If the controller fails, a robot's elbow must still end its travel against something solid. That something sits on top of the first arm, on the side toward the shoulder.

Datum: elbow axis and the arm's flat top.
- The second arm carries a bolt whose head, Ø16, circles at radius 78, from 2 to 12 mm above the arm. It points away from the shoulder when the robot is stretched out.
- Contact must come at 156° to either side, on urethane pads 18 long, 10 thick and 8.5 high.
- A turning flange leaves little room: Ø146, down to 1.5 above the arm; out to radius 86 it is 12 above.
- The arm's top is cast aluminium, 15 mm thick, and may be drilled.
- Pads absorb 6 J. In a crash the bolt gives way at 42 kN; this part should stay in place.
- 400 a year.

The bolt's head covers asin(8/78) = 5.9° of its circle. For contact at 156°, the pads' faces must lie 180 − 156 − 5.9 = 18.1° to each side of the line to the shoulder. The block is a sector whose flanks run parallel to those faces, 10 mm behind them, so that the pads are backed evenly.

It reaches from radius 74.5 to 96, 1.5 mm clear of the flange, and is 9 mm high, 3 mm under the flange's rim. It is milled from C45 and blackened.

Two M5 screws, sunk in counterbores, only hold it down. The blow goes into a hardened 10 mm dowel through a hole at radius 82. In shear it bears about 78.5 mm² × 640 MPa = 50 kN, more than the bolt. Pressure in the hole would then reach about 42,000 / (10 × 8.5) = 490 MPa, so a real crash will mark the block, and the dowel's hole in the arm.

CAD program (OpenSCAD, mm):

```openscad
// J2 stop.

$fn = 96;

J2_STOP = 156;
CLEAR = 5.5;
COUNTERBORE = 9.5;
DOWEL_FREE = 0.02;

STOP2_R = 78;
inner = 74.5;
outer = 96;
height = 9;
screw = 5;
at = 89.5;
spread = 7;
pin = 82;
dowel = 10;
bolt = [STOP2_R, 16];
BUFFER = [18, 10];  // length and thickness of the pads

eps = 0.01;

// The direction of a buffer's face, which the stop bolt's head meets at the hard stop.
buffer_angle = 180 - J2_STOP - asin(bolt[1] / 2 / bolt[0]);

module drill(d, depth) {
    translate([0, 0, height - depth])
        cylinder(d = d, h = depth + eps);
}

module counterbore(sunk) {
    drill(CLEAR, height + eps);
    drill(COUNTERBORE, sunk);
}

module stop_outline() {
    apex = BUFFER[1] / sin(buffer_angle);
    reach = 150;
    offset(r = 1) offset(delta = -1)
        intersection() {
            difference() {
                circle(outer, $fn = 360);
                circle(inner, $fn = 360);
            }
            polygon([
                [apex, 0],
                [apex + reach, -reach * tan(buffer_angle)],
                [apex + reach, reach * tan(buffer_angle)]
            ]);
        }
}

// A sector about the joint's axis; z runs away from arm 1.
module stop_block() {
    difference() {
        linear_extrude(height) stop_outline();
        for (angle = [-spread, spread])
            rotate([0, 0, angle]) translate([at, 0, 0])
                counterbore(screw + 0.5);
        translate([pin, 0, 0])
            drill(dowel + DOWEL_FREE, height + eps);
    }
}

stop_block();
```
